A floor toy steers with a round drum, open below, that swivels about a vertical axis and holds two wheels. This part closes the drum and keeps the axle in when the toy is lifted, carrying only the weight of axle and wheels. Measured from that axis and the floor, the drum's edge is at z 3.3, radius 20 outside and 18.7 inside, within a skirt of radius 21.1. The wheels, 19 mm across and 4.5 wide, stand at y ±13.5 on an axle at z 9.5; its journals, 3.8 mm at y −9.5 and 2 mm at y +9.5, lie in downward-open slots of 1.8 mm ribs that end at z 7. A 12 mm gear on the axle, at y −4.5 to −2, reaches down to z 3.5. The drum offers a post at x 12.5, ending at z 5.7 with a 1.8 mm pilot, and a sprung hook at x −11, 5.2 wide, its catch at z 3.95 reaching to x −12.55. Keep 1 mm off the floor; 200,000 a year.

The load is small, so a moulded ABS disc 1.3 mm thick is enough. It matches the drum's 20 mm radius and lies at z 2 to 3.3. Two arcs, 1.2 mm high, enter the drum with 0.15 mm of play and centre the disc.

The wheel slots are 17.6 by 6.2 mm, which leaves 0.85 mm beside each tyre. A 0.5 mm rim surrounds them, so the lowest point is 1.5 mm above the floor.

Two stepped ribs rise into the open axle slots and stop 0.1 mm under the journals, at z 7.5 and 8.4. They close the bearings and stay clear of the axle while the toy runs on the floor. When it is lifted, the axle settles 0.1 mm onto them, and its gear still clears the disc by 0.1 mm.

At the front a ledge 1.3 mm thick snaps over the hook, which catches it by 0.75 mm. One screw at the other side then suffices. Its head sits in a pocket, 0.5 mm above the disc's underside, where it can't scrape. Pockets and slots all draw vertically, so the mould needs no slides.

The part in OpenSCAD (millimetres):

```openscad
// Turret cover.

$fn = 180;

CLEAR_D = 2.6;
HEAD_ROOM_D = 4.8;
SCREW_FLOOR = 1.3;
PIN_D = 2.0;
WHEEL_D = 19;
WHEEL_W = 4.5;
TRACK = 27;
AXLE_Z = WHEEL_D / 2;
DRUM_R = 20;
DRUM_Z = 3.3;
DRUM_WALL = 1.3;
AXLE_RIB_Y = 9.5;
DRUM_SCREW_X = 12.5;
DRUM_HOOK_X = -11;
DRUM_JOINT_Z = 5.7;
SLEEVE_D = 3.8;
AXLE_JOURNALS = [[-1, SLEEVE_D], [1, PIN_D]];
eps = 0.01;

// A boss or pin: d across at its foot, narrowing by the draft.
// The foot is sunk by eps into what it stands on.
module post(at, d, length, draft = 0.6) {
    translate(at - [0, 0, eps])
        cylinder(h = length + eps,
                 r1 = d / 2 + eps * tan(draft),
                 r2 = d / 2 - length * tan(draft));
}

// A screw's hole down through a floor, and room for its head.
module counterbore(at, depth = 18) {
    shank = CLEAR_D / 2;
    head = HEAD_ROOM_D / 2;
    translate(at) mirror([0, 0, 1]) rotate_extrude()
        polygon([[0, -1], [shank, -1], [shank, SCREW_FLOOR], [head, SCREW_FLOOR],
                 [head + depth / 90, depth], [0, depth]]);
}

module brick(x, y, z) {
    translate([x[0], y[0], z[0]])
        cube([x[1] - x[0], y[1] - y[0], z[1] - z[0]]);
}

// A drafted block over the rectangle x, y, its foot sunk by eps.
module rib(x, y, start, end, draft = 0.6) {
    size = [abs(x[1] - x[0]), abs(y[1] - y[0])];
    grow = 2 * eps * tan(draft);
    shrink = 2 * (end - start) * tan(draft);
    foot = [size[0] + grow, size[1] + grow];
    translate([(x[0] + x[1]) / 2, (y[0] + y[1]) / 2, start - eps])
        linear_extrude(height = end - start + eps,
                       scale = [(size[0] - shrink) / foot[0], (size[1] - shrink) / foot[1]])
            square(foot, center = true);
}

// The shapes and their twins, mirrored to the other side of y = 0.
module both() {
    children();
    mirror([0, 1, 0]) children();
}

// A slot along x, measured over its round ends.
module slot(length, width) {
    hull()
        for (side = [-1, 1])
            translate([side * (length - width) / 2, 0]) circle(d = width);
}

module drum_cover() {
    bottom = DRUM_Z - DRUM_WALL;
    x = DRUM_HOOK_X;
    difference() {
        union() {
            rotate_extrude()
                polygon([[0, bottom], [DRUM_R - 0.4, bottom], [DRUM_R, bottom + 0.4],
                         [DRUM_R, DRUM_Z], [0, DRUM_Z]]);

            translate([0, 0, DRUM_Z - eps])
                linear_extrude(height = 1.2 + eps)
                    intersection() {
                        difference() {
                            circle(DRUM_R - DRUM_WALL - 0.15);
                            circle(DRUM_R - DRUM_WALL - 1.3);
                        }
                        square([2 * DRUM_R, 18], center = true);
                    }

            both()
                translate([0, TRACK / 2, bottom - 0.5])
                    linear_extrude(height = 0.5 + eps)
                        slot(19.8, WHEEL_W + 3.9);

            both()
                rib([-3, 3], [AXLE_RIB_Y - 0.8, AXLE_RIB_Y + 0.7], DRUM_Z, AXLE_Z - 2.6);
            for (journal = AXLE_JOURNALS) {
                side = journal[0];
                d = journal[1];
                rib([0.1 - d / 2, d / 2 - 0.1],
                    [side * (AXLE_RIB_Y - 0.7), side * (AXLE_RIB_Y + 0.6)],
                    AXLE_Z - 2.6, AXLE_Z - d / 2 - 0.1);
            }

            post([DRUM_SCREW_X, 0, DRUM_Z], HEAD_ROOM_D + 2.4, DRUM_JOINT_Z - DRUM_Z);
            rib([x - 4.2, x + 3.2], [-4.2, 4.2], DRUM_Z, 5.3);
        }

        counterbore([DRUM_SCREW_X, 0, DRUM_JOINT_Z], depth = 5);
        brick([x - 3, x + 2], [-3, 3], [0, 4]);
        brick([x - 0.8, x + 2], [-3, 3], [0, 6]);

        both()
            translate([0, TRACK / 2, bottom - 1])
                linear_extrude(height = DRUM_WALL + 1.5)
                    slot(17.6, WHEEL_W + 1.7);
    }
}

drum_cover();
```
